Under each bogie beam of a rover two of these parts carry the pivot on which the bogie swings, and they also end its swing at 30° each way. Eight are needed a year. With the pivot as datum, each takes a flanged bush, 8 mm outside with a 12 mm flange, and the 6 mm spigots of two posts that tie the pair together, 53.7 mm to either side and 42.3 mm up. The beam above is a channel, 23.8 mm wide inside, with its lower edges 32 mm and its roof 62 mm above the pivot. The fork that holds the pin has two fixed round posts, 10 mm across, 27.9 mm to either side of the pivot and level with it. The pivot carries about 70 N, and a wedged wheel drives the bogie into a stop with 5 N m. Sand and dust get everywhere.

The plate can be its own stop. I give it a lobe round the pivot, of 11 mm radius, whose straight flanks lean out by 25°. Turned by 30° they lean by 55°, and the distance to a post's centre is 27.9 x cos 55° - 11 = 5 mm, the post's radius. So the flank meets the post at 30° without any extra part.

Contact falls 23 mm along the flank, so 5 N m gives 5/0.023 = 217 N, shared by two plates. The lobe is already 39 mm wide there.

I laser-cut it from 3 mm 5052-H32. The bush's seat and the two 6 mm post holes are then reamed, because they hold both plates in line on one pin. The lobe leaves 7 mm of metal round the bush. The arms run out to the posts with 3 mm round each hole, and their tops end 48 mm above the pivot, well under the beam's roof.

The model, in build123d:

```python
"""Bogie cheek. Origin on the pivot. The lobe's flanks end the swing."""

import math
from build123d import *

PLATE = 3
CHANNEL = 32
BIG_HOLE = 8
BOLT_HOLE = 3.7
RING = 16
HALF = CHANNEL / 2
RING_STEP = RING / 2 * math.cos(math.radians(45))  # the posts are screwed through bolt holes in the beam's sides, which lie on 16 mm circles: a hole's offset from the middle of its circle, along and across
BOGIE_DROP, LOBE_R, LOBE_SLANT = 48, 11, 25  # the pivot hangs low on two cheeks, so that traction doesn't tip the bogie
CHEEK_SPAN = 48
PIN_D = 6


def drilled(spots, d=BOLT_HOLE):
    with BuildSketch() as holes:
        with Locations(*spots):
            Circle(d / 2)
    return holes.sketch


def pivot_holes(stop):
    """Centres of the bush's seat and of the holes for the two posts' spigots: reamed in one jig."""
    return [(0, 0), (-stop[0], stop[1]), stop]


CHEEK_POST = CHEEK_SPAN + RING_STEP, BOGIE_DROP - RING_STEP

apex, root, rim = LOBE_R / math.sin(math.radians(LOBE_SLANT)), BOGIE_DROP - HALF - 4, 6
with BuildPart() as plate:
    with BuildSketch() as outline:
        right = [((apex + root) * math.tan(math.radians(LOBE_SLANT)), root), *[(CHEEK_POST[0] + rim, CHEEK_POST[1] + k * rim) for k in (-1, 1)]]
        Polygon((0, -apex), *right, *[(-x, y) for x, y in reversed(right)], align=None)
        fillet([v for v in outline.vertices() if v.Y > 0], rim - 1)
        fillet(outline.vertices().sort_by(Axis.Y)[0], LOBE_R)
        Circle(BIG_HOLE / 2, mode=Mode.SUBTRACT)
        add(drilled(pivot_holes(CHEEK_POST)[1:], PIN_D), mode=Mode.SUBTRACT)
    extrude(amount=PLATE)

result = plate.part
```
